Fingers must be kept off the three supply terminals of a 400 V contactor in an indoor cabinet, while a screwdriver and two wires of 1 to 4 mm² still reach each one. In mm from the panel (z) and the centre lines (x, y), the terminal plates have their fronts at z = 46.5 and screws at x = 0 and ±14, y = 30, with 6.2 heads and clamps that rise to 5.2 above the plate; neighbouring poles must withstand 6 kV. The housing offers a seat 42.3 wide from y = 25.3 to 35.25, slots 1.6 wide between double walls at x = ±7, which end at y = 32.5 and have a floor between them at z = 42.6, and catch windows at x = ±14 with their edge at y = 15.4, in a wall whose back is at z = 59.5, and the base has a dovetail notch, 14.2 wide at its mouth, from z = 32 to 35.6; 300,000 are needed a year.

The shroud is an L: a 1.2 mm end wall for the wires and a 1.85 mm front for the driver. Each entry is 9.8 mm wide, and a 2.4 mm tongue splits it into two of 3.7 mm. The tongue ends 1.2 mm from the plate, so a wire passes on either side but a finger doesn't. Tubes with a 6.5 to 6.7 mm bore guide the driver to the 6.2 mm heads. They end 5.5 mm above the plate, 0.3 mm clear of a fully raised clamp.

Between poles, a baffle reaches 3 mm past its pillar into the housing's slot. The way round its inner edge is 2 x 3 + 1.2 = 7.2 mm, against the 5.5 mm that 6 kV needs. A groove outside, 1.4 mm deep, is meant to add 2.8 mm to the surface path between entries. As drawn it adds nothing: it is 1.4 mm wide, and at pollution degree 3, usual for industrial contactors, a groove under 1.5 mm counts as bridged. It must be widened to 1.6 mm before the mould is made, which leaves 1.4 mm of the pillar on either side.

It is moulded in PA6-GF30 V0, with a slide for the entries. Two snap arms, 1.1 mm thick and 10.1 mm long, bend 0.5 mm: 1.5 x 1.1 x 0.5 / 10.1² = 0.8% strain, which the glass-filled grade takes.

The model, in FreeCAD:

```python
"""Upper shroud."""

import math

import FreeCAD as App
import Part
from FreeCAD import Vector

WALL = 1.5
THIN = 1.2
DRAFT = 0.5
PLAY, FIT, BARB = 0.25, 0.1, 0.5
WIDTH, HEIGHT, OVER_EARS = 45, 70.5, 77
END = HEIGHT / 2
FLANGE_Z = 32
STEP_Z = 35.6
SEAM_Z = 41
BODY_Z = 61
CROWN_R, BULGE = 170, 1.5  # the front is bowed across the width
TAB_W = 14
THREAD_L = 5.2
DRIVER_D = 6.7
COLLAR_H = 1.1
CLAMP_H = THREAD_L + 0.3  # the screw runs out of its thread before the washer meets the finger guard
GUARD_W, GUARD_GAP = 2.4, 1.2  # a tongue before each screw parts the entry into two that no finger enters
POLES, MAIN_Y, MAIN_Z = (-14, 0, 14), 30, 46.5
BARRIER_X = POLES[2] / 2
MAIN_T = 1.2
MAIN_STOP = 25.3
ROOF_Z, ROOF_Y, SEAT_Z = BODY_Z - WALL, MAIN_STOP, MAIN_Z - MAIN_T
COLLAR_Z = SEAT_Z - COLLAR_H - FIT
FLOOR_Z = COLLAR_Z - WALL
CHAMBER = 9.4
SLOT_W = 1.4
PILLAR_W = 4.4
PILLAR_Y = 32.7
BAFFLE_Y = 29.7
SHROUD_W = 42.2
ENTRY_W = 9.8
ENTRY_H = 3.5
LEAD_IN = 0.3
SHROUD_GROOVE = ((BARRIER_X - SLOT_W / 2, BARRIER_X + SLOT_W / 2), (END - WALL, END), (SEAM_Z + 1.5, ROOF_Z + 0.5))
CLIP_X = 14
CLIP_W = 3.4
CLIP_T = 1.1
SHROUD_CLIP = 10
FRONT = (0, 0, 1)
BACK = (0, 0, -1)
DOWN = (0, -1, 0)


def span(size, middle=0):
    return size if isinstance(size, tuple) else (middle - size / 2, middle + size / 2)


def pad(x, y, z, way=None, draft=DRAFT):
    """A rectangular boss that narrows along `way`, or has no draft without one."""
    (x0, x1), (y0, y1), (z0, z1) = span(x), span(y), span(z)
    if way is None:
        return Part.makeBox(x1 - x0, y1 - y0, z1 - z0, Vector(x0, y0, z0))
    slope = math.tan(math.radians(draft))
    if way == DOWN:
        t = (y1 - y0) * slope
        return Part.makeWedge(x0 + t, y0, z0 + t, z0, x0, x1 - t, y1, z1 - t, z1, x1)
    # a wedge narrows along its y, so it is made lying down and then stood up
    t = (z1 - z0) * slope
    low, high = (0, t) if way == FRONT else (t, 0)
    wedge = Part.makeWedge(x0 + low, z0, -y1 + low, -y1 + high, x0 + high,
                           x1 - low, z1, -y0 - low, -y0 - high, x1 - high)
    return wedge.rotated(Vector(0, 0, 0), Vector(1, 0, 0), 90)


def rib(points, run):
    """A section of 3D points, extruded by the vector `run`."""
    return Part.Face(Part.makePolygon(points + points[:1])).extrude(run)


def bow(z):
    """The cylinder that trims to the bowed front whose crest is at z."""
    crown = Part.makeCylinder(CROWN_R, OVER_EARS, Vector(0, 0, -OVER_EARS / 2))
    return crown.rotated(Vector(0, 0, 0), Vector(1, 0, 0), 90).translated(Vector(0, 0, z - CROWN_R))


def driver_wells(xs, y, z, outside):
    """Tubes that guide the screwdriver and stop the clamp washers, and their holes."""
    slope = math.tan(math.radians(DRAFT))
    depth = z[1] - z[0]
    tubes = [Part.makeCone(outside / 2 - depth * slope, outside / 2, depth, Vector(x, y, z[0])) for x in xs]
    depth += FIT
    holes = [Part.makeCone(DRIVER_D / 2 - depth * slope, DRIVER_D / 2, depth, Vector(x, y, z[0] - FIT)) for x in xs]
    return tubes, holes


def entry(x, width, y, z, height, way=None):
    """A wire entry over a terminal plate at z, with the tongue that keeps fingers out."""
    pockets = [pad(span(GUARD_W + 1, x), y, (z - FIT, z + GUARD_GAP), way)]
    for s in (1, -1):
        pockets.append(pad(span((width - GUARD_W) / 2, x + s * (width + GUARD_W) / 4), y, (z - FIT, z + height), way))
    return pockets


def clips(y, z, length):
    """Two snap arms that run in from y under a wall at z."""
    catch = y - length
    points = [(y + 2.3, z - CLIP_T), (y + 2.3, z + 1), (y + FIT, z + 1), (y + FIT, z), (catch, z), (catch, z + BARB),
              (catch - 0.4, z + BARB), (catch - 1.8, z - 0.3), (catch - 1.8, z - CLIP_T)]
    return [rib([Vector(x - CLIP_W / 2, py, pz) for py, pz in points], Vector(CLIP_W, 0, 0))
            for x in (CLIP_X, -CLIP_X)]


def dovetail(z):
    """The tab by which a shroud keys into the base."""
    x, inner = TAB_W / 2, END - THIN
    points = [(-x - 0.7, inner), (x + 0.7, inner), (x, END), (-x, END)]
    return rib([Vector(px, py, z[0]) for px, py in points], Vector(0, 0, z[1] - z[0]))


def shroud():
    """The whole shroud but for the small notch in its end wall at x = 7."""
    front = BODY_Z + BULGE
    room = pad(WIDTH, (0, END - THIN), (STEP_Z + PLAY, front), FRONT).common(bow(front - 1.85))
    part = pad(SHROUD_W, (ROOF_Y - FIT, END), (STEP_Z + PLAY, front + 1), FRONT).cut(room)
    tubes, holes = driver_wells(POLES, MAIN_Y, (MAIN_Z + CLAMP_H, front + 1), CHAMBER - 0.6)
    part = part.multiFuse([dovetail((FLANGE_Z, STEP_Z + PLAY))] + clips(ROOF_Y, ROOF_Z, SHROUD_CLIP) + tubes)
    part = part.cut(holes)
    # between the poles a grooved pillar carries a baffle that lengthens the creepage path
    barriers = []
    for x in (BARRIER_X, -BARRIER_X):
        barriers.append(pad(span(PILLAR_W, x), (PILLAR_Y, END - 0.8), (SEAM_Z, front), BACK))
        barriers.append(pad(span(THIN, x), (BAFFLE_Y, PILLAR_Y + 0.5), (FLOOR_Z + 0.3, front), BACK))
    part = part.multiFuse(barriers).removeSplitter()
    part = part.common(bow(front))
    pockets = []
    for x in POLES:  # wire entries with their lead-ins
        pockets += entry(x, ENTRY_W, (END - 1.45, END), MAIN_Z, ENTRY_H, DOWN)
        pockets.append(pad(span(ENTRY_W + 1.2, x), (END - LEAD_IN, END), (MAIN_Z - 0.6, MAIN_Z + ENTRY_H + 0.5), DOWN, draft=30))
        pockets.append(pad(span(8, x), (END - LEAD_IN, END), (MAIN_Z + 3, MAIN_Z + 8), DOWN, draft=30))
    groove = pad(*SHROUD_GROOVE)
    pockets += [groove, groove.mirror(Vector(0, 0, 0), Vector(1, 0, 0))]
    for pocket in pockets:
        part = part.cut(pocket)
    return part


part = shroud()
part = part.cut(pad(span(4, BARRIER_X), (END - 0.7, END), span(1, ROOF_Z)))

result = part.removeSplitter()
Part.show(result)
```
